This plate carries a tabletop toy excavator arm, 20,000 a year, indoors with water drips, within 250 x 125 mm. From the middle of its rear edge (x across, y forward, mm) it takes 2.5 thick neighbours: feet at x ±50.5 with 6 long tabs at y 189.75 and 202.25; box walls at x 0 and ±50.5, hooked 8 over the rear edge with a 2.6 gap; and a cross wall at y 24 with 8 long tabs at x ±26; it also seats syringe flange ears, 11.8 x 1.6, at x ±13 and ±39, y 4.5, and M3 pivots at (0, 192) and (17, 114). The column turns about (0, 192), its arm pointing from straight ahead to 83° left, and must be stopped at both ends by two tabs that reach 2 into the plate, 3.25 to 6.75 behind the axis and 12.5 to 15 to each side, with about 22 N on one.

The hooks' 2.6 mm gap calls for a 2.5 mm plate, and everything on it is a slot or a hole, so it is one laser cut in plywood. At 110 x 220 mm it leaves 3.15 mm of wood outside the outer slots.

Slots for glued tabs are 2.7 mm wide, for the sheet's scatter, and 0.08 mm shorter than the tab, which then holds while the glue sets. The flange slots are 11 mm long, less than the 11.8 mm ear, so the ear's rounded corners seat in them.

The stops are two curved slots from 12.4 to 16.9 mm radius, 0.5 mm clear of the tabs' corners. Their ends are cut flat to the tab, so wood meets wood over a face. The narrower of the two bridges left between them is 6.7 mm wide.

The part in CadQuery (millimetres):

```python
"""Base plate."""

from math import acos, cos, degrees, hypot, radians, sin
import cadquery as cq

T = 2.5  # plywood, all wooden pieces
PLAY = 0.2  # of a tab across its slot, for the sheet's thickness scatters
SLOT = T + PLAY
PINCH = 0.08  # a tab is this much longer than its slot, and holds by itself while the glue sets
RUN = 0.25  # side play of one link in the next
PIVOT_HOLE = 3.2  # an M3 screw runs in it
EDGE_R = 1.5
FLANGE_T = 1.6
BASE_W = 110
BASE_L = 220
EDGE_X = 50.5  # the front feet and the box's end walls
FOOT_Y = 196
FOOT_TAB = 6
FOOT_TAB_PITCH = 12.5
BOX_TAB = 8
WALL_XS = (-EDGE_X, 0, EDGE_X)
WALL_NECK = 8
BARREL_WALL_Y, BARREL_WALL_TAB_X = 24, 26
CONTROL_PITCH, CONTROL_Y = 26, 4.5
CONTROL_XS = [(k - 1.5) * CONTROL_PITCH for k in range(4)]  # bucket, stick, boom, slew
CONTROL_SLOT = (11, FLANGE_T + PLAY)  # shorter than a flange's ear is wide, so that the ear's corners seat in it
SLEW_Y = 192
COLUMN_TAB, COLUMN_TAB_PITCH = 3.5, 10  # two to a side, through the foot and both discs
STOP_PLAY = 0.5  # the rear tabs go on into curved slots of the base, whose ends stop the slew
CRADLE_IN = 7
BOOM_IN = CRADLE_IN + T + RUN
OUTER_IN = BOOM_IN + T + RUN  # column, stick and bucket sides
CAGE_PIVOT = (17, 114)  # on the base; the cage stands a little forward, and its nozzle swings clear of the controls
SLEW_POSE = 170
SLEW_RANGE = [-80, 3]


def polar(radius, angle):
    return radius * cos(radians(angle)), radius * sin(radians(angle))


def stop_slot(side):
    """The way that the rear tab of one column side sweeps, about the slew axis; each end is flat to the tab."""
    front, rear = (COLUMN_TAB - COLUMN_TAB_PITCH) / 2, -(COLUMN_TAB + COLUMN_TAB_PITCH) / 2
    radii = hypot(front, OUTER_IN) - STOP_PLAY, hypot(rear, OUTER_IN + T) + STOP_PLAY
    arcs = []
    for r in radii:
        start, end = (SLEW_POSE + turn + side * degrees(acos(x / r))
                      for turn, x in zip(SLEW_RANGE, (front, rear)[::side]))
        arcs.append([polar(r, angle) for angle in (start, (start + end) / 2, end)])
    (start_in, mid_in, end_in), (start_out, mid_out, end_out) = arcs
    return (
        cq.Workplane("XY", origin=(0, SLEW_Y, 0))
        .moveTo(*start_in)
        .lineTo(*start_out)
        .threePointArc(mid_out, end_out)
        .lineTo(*end_in)
        .threePointArc(mid_in, start_in)
        .close()
        .extrude(T)
    )


base = (
    cq.Workplane("XY")
    .box(BASE_W, BASE_L, T, centered=(True, False, False))
    .edges("|Z")
    .fillet(EDGE_R)
)
base = (
    base.pushPoints([(x, FOOT_Y + y) for x in (-EDGE_X, EDGE_X) for y in (-FOOT_TAB_PITCH / 2, FOOT_TAB_PITCH / 2)])
    .rect(SLOT, FOOT_TAB - PINCH)
    .cutBlind(T)
    .pushPoints([(x, 0) for x in WALL_XS])
    .rect(SLOT, 2 * WALL_NECK)
    .cutBlind(T)
    .pushPoints([(x, BARREL_WALL_Y) for x in (-BARREL_WALL_TAB_X, BARREL_WALL_TAB_X)])
    .rect(BOX_TAB - PINCH, SLOT)
    .cutBlind(T)
    .pushPoints([(x, CONTROL_Y) for x in CONTROL_XS])
    .rect(*CONTROL_SLOT)
    .cutBlind(T)
    .pushPoints([(0, SLEW_Y), CAGE_PIVOT])
    .circle(PIVOT_HOLE / 2)
    .cutBlind(T)
)
for side in (-1, 1):
    base = base.cut(stop_slot(side))

result = base
```
